- What it does: the front of a 2.5 kg quadcopter lands on this part, on grass, gravel or concrete.
- It sits under the nose of a flat 2 mm bottom plate. From the aircraft's centre, the plate's nose runs from about x = 65 to 86 and is 45 mm wide at most.
- Two countersunk M3 × 10 screws (head 6 mm, 90 degrees) come from below at x = 71, y = ±16.2. They pass through the plate into threaded posts and need at least 5 mm of thread.
- Elsewhere under the plate, button heads stand 1.65 mm proud. They must not touch flat ground. The tail lands on a guard of its own, 2.5 mm thick, under the same plate.
- It must not show beyond the plate's edge.
- 20,000 a year.

A landing skid has to give and not chip, so I take TPU. At 20,000 a year a simple mould is worth it, and a flat part comes out of it easily.

The thickness is 2.5 mm. With the tail guard equally thick, that lifts the 1.65 mm button heads 0.85 mm clear of flat ground, and it leaves the screws 10 − 2.5 − 2 = 5.5 mm of thread.

The outline follows the plate's nose exactly, so nothing stands out to catch. Behind, it is cut back in a shallow curve to save mass. Both holes are 3.3 mm and countersunk to 6 mm from below, which brings the screw heads flush with the sole. They do scrape on concrete; that is the price of a thin guard. The lower rim has a 0.5 mm chamfer so that it slides over grass.

The model, in FreeCAD:

```python
"""Chin guard."""

import math
import FreeCAD as App
import Part
from FreeCAD import Vector

SIDES = (-1, 1)
GUARD_T = 2.5
M3 = 3
SUNK_HEAD_D = 6
NOSE_POST = (71, 16.2)
NOSE_POSTS = [(NOSE_POST[0], s * NOSE_POST[1]) for s in SIDES]
NOSE = [(83, 0, 12), (83.5, 6, 3), (87, 9.8, 2), (81, 18, 12), (71, 22.8, 5), (65, 19.5, 2)]
CHIN_OUTLINE = [*NOSE, (64.5, 11, 3), (69, 0, 8)]
MOUNT_PLAY = 0.3


def both_halves(half):
    """The corners of an outline that is symmetric about the X axis."""
    return [*half, *((x, -y, *r) for x, y, *r in reversed(half) if y)]


def rounded(corners):
    """A flat outline with its own radius at each corner."""
    points, bends = [Vector(x, y, 0) for x, y, r in corners], []
    for k, (corner, at) in enumerate(zip(corners, points)):
        r = corner[2]
        back = (points[k - 1] - at).normalize()
        on = (points[(k + 1) % len(points)] - at).normalize()
        half = math.acos(back.dot(on)) / 2
        reach, cut = r / math.tan(half), r / math.sin(half) - r
        bends.append((at + back * reach, at + (back + on).normalize() * cut, at + on * reach))
    edges = []
    for bend, following in zip(bends, bends[1:] + bends[:1]):
        edges.append(Part.Arc(*bend).toShape())
        edges.append(Part.LineSegment(bend[2], following[0]).toShape())
    return Part.Face(Part.Wire(edges))


skid = rounded(both_halves(CHIN_OUTLINE)).extrude(Vector(0, 0, GUARD_T))
skid = skid.makeChamfer(0.5, [e for e in skid.Edges if e.CenterOfMass.z < 0.01])

hole_r = (M3 + MOUNT_PLAY) / 2
sink_r = SUNK_HEAD_D / 2
for x, y in NOSE_POSTS:
    at = Vector(x, y, 0)
    skid = skid.cut(Part.makeCylinder(hole_r, GUARD_T, at))
    # 90 degree countersink, so it is as deep as it narrows
    skid = skid.cut(Part.makeCone(sink_r, hole_r, sink_r - hole_r, at))

result = skid
Part.show(result)
```
